A toy's hollow wheel is a drum closed by this inner wall, which also takes the drive. Datum: the wheel's inner face on its axis; z outward.

- Axle: hexagon 4.3 mm across flats from z 2.1 to its end at 12.8, with an M2.5 thread in that end. A screw from outside clamps the wheel on.
- Gearcase nose: 12.2 mm across, still, reaching z 1.5.
- Drum, ABS: its rim's end face is at z 4.6, radius 44.1 to 45.4; its hub's end face is at z 14.8, radius 1.4 to 4.0.
- Tread, soft, on the drum: its edge is at z 8.1, radius 47 to 47.85. Below radius 47 it slopes inward to z 7.1 at radius 45.8. This edge must be covered and held.
- Torque 0.06 N m.
- Joined to the drum for good and closed all round, against hair, drool and teeth.
- 200,000 a year.

Both halves are ABS and must never open, so they are welded ultrasonically. This disc carries two ridges, each 0.3 mm high and 0.7 mm wide, one under the drum's rim and one under its hub. They melt and close the joint all round without glue or screws.

Outside the weld, a lip rises past the drum's end to the tread. It is bevelled to match the tread's slope, and once the ridges have melted it pinches the edge by 0.1 mm.

The hub is 8.8 mm across with a hexagon socket 10.5 mm deep, 4.34 mm across flats at the bottom and opening slightly toward the axle. Its floor sits on the axle's end, and the screw clamps drum and disc against it.

Round the nose I sink a recess 13.4 mm across and 2.3 mm deep. The nose stands inside it with 0.6 mm of gap, a poor way in for hair. Six thin ribs tie the hub to the rim.

The model, in build123d:

```python
"""Wheel disc."""

from math import radians, tan
from build123d import *

DRAFT = 0.7
SPLIT_X = 38.2
AXLE_END = 31.8
AXLE_AF = 4.3
WHEEL_X = 57.2
WHEEL_T = 2
WHEEL_FILLET = 2.5
RIM_R = 47.45
RIM_EDGE_R = 46.2
TREAD_FROM = 8.1
TREAD_W = 14.3
SEAT_R = 46
SEAT_FROM = 4.6
SEAT_T = 1.7
WHEEL_RIBS = 6
DOVETAIL, DOVETAIL_R = 1, 47  # both edges of the tread reach under the rims
RIDGE_H, RIDGE_W, HUB_RIDGE_R = 0.3, 0.7, 2.2  # energy directors; the wheel is drawn as the weld starts, before they melt down
TREAD_PINCH = 0.1  # of the tread's edge by the disc, once the weld has closed
DISC_RIM = TREAD_FROM - RIDGE_H + TREAD_PINCH
HUB_D = 8.8
HUB_RECESS_D = 13.4
HUB_RECESS = 2.3
HUB_FLOOR = SPLIT_X + AXLE_END - WHEEL_X
HUB_TOP = HUB_FLOOR + WHEEL_T
WHEEL_SCREW_CLEAR = 2.8


def post(d, start, end, draft=DRAFT):
    """A round post or hole on the z axis, d across at start and widening by the draft toward end."""
    far = d + 2 * abs(end - start) * tan(radians(draft))
    base = Plane((0, 0, start), z_dir=(0, 0, end - start), x_dir=(1, 0, 0))
    return Solid.make_cone(d / 2, far / 2, abs(end - start), base) if draft else Solid.make_cylinder(d / 2, abs(end - start), base)


def block(xs, ys, start, end, draft=DRAFT):
    """A block, rib or pocket that spans xs and ys at start and widens by the draft toward end."""
    grow = abs(end - start) * tan(radians(draft))
    (x0, x1), (y0, y1) = sorted(xs), sorted(ys)
    rims = [Wire.make_polygon([(x0 - g, y0 - g, z), (x1 + g, y0 - g, z), (x1 + g, y1 + g, z), (x0 - g, y1 + g, z)]) for g, z in ((0, start), (grow, end))]
    sides = [Face(Wire.make_polygon([a @ 0, a @ 1, b @ 1, b @ 0])) for a, b in zip(rims[0].order_edges(), rims[1].order_edges())]
    return Solid(Shell([*sides, *map(Face, rims)])).fix()


def both(half):
    return -half, half


def seat_r(z):
    return SEAT_R - (TREAD_FROM + TREAD_W + DOVETAIL - z) * tan(radians(0.55))


lap, floor = seat_r(TREAD_FROM - DOVETAIL) + 0.08, HUB_RECESS + WHEEL_T
bore, ledge, hub = lap - SEAT_T - 0.3, SEAT_FROM - RIDGE_H, HUB_TOP - RIDGE_H
with BuildPart() as disc:
    with BuildSketch(Plane.XZ) as section:
        with BuildLine():
            SagittaArc((RIM_EDGE_R, 0), (RIM_R, DISC_RIM), -0.12)
            Polyline((RIM_R, DISC_RIM), (DOVETAIL_R, DISC_RIM), (lap, DISC_RIM - DOVETAIL), (lap - 0.03, ledge), (bore, ledge), (bore - 0.1, WHEEL_T),  # inside
                     (HUB_RECESS_D / 2 + 1.9, WHEEL_T), (HUB_RECESS_D / 2 + 1.7, floor), (HUB_D / 2 + 0.15, floor), (HUB_D / 2, hub), (WHEEL_SCREW_CLEAR / 2, hub),
                     (WHEEL_SCREW_CLEAR / 2, HUB_RECESS), (HUB_RECESS_D / 2, HUB_RECESS), (HUB_RECESS_D / 2 + 0.1, 0), (RIM_EDGE_R, 0))
        make_face()
        fillet(section.vertices().group_by(Axis.Y)[0].sort_by(Axis.X)[-1], WHEEL_FILLET)
        fillet(section.vertices().sort_by_distance((bore, WHEEL_T))[0], 1)
        # a ridge under the drum's rim and one under its hub, so that the weld shuts the wheel all round
        with Locations((seat_r(SEAT_FROM) - 1, ledge), (HUB_RIDGE_R, hub)):
            Trapezoid(RIDGE_W, RIDGE_H, 45, align=(Align.CENTER, Align.MIN))
    revolve(axis=Axis.Z)
    for k in range(WHEEL_RIBS):
        rib = block((HUB_D / 2 - 0.6, bore + 0.4), both(0.5), HUB_FLOOR, WHEEL_T - 0.5, 0.55) - post(HUB_RECESS_D + 1, 0, floor - 0.5, 0)
        add(rib.split(Plane((HUB_D / 2, 0, HUB_FLOOR - 1), z_dir=(0.2, 0, 1)), Keep.BOTTOM).rotate(Axis.Z, 360 * k / WHEEL_RIBS))
    # hexagon socket for the axle
    with BuildSketch(Plane.XY.offset(HUB_FLOOR)):
        RegularPolygon((AXLE_AF + 0.04) / 2, 6, major_radius=False)
    extrude(amount=-HUB_FLOOR, taper=-0.55, mode=Mode.SUBTRACT)
    add(post(AXLE_AF, HUB_RECESS + 0.7, HUB_RECESS - 0.1, 45), mode=Mode.SUBTRACT)

result = disc.part
```
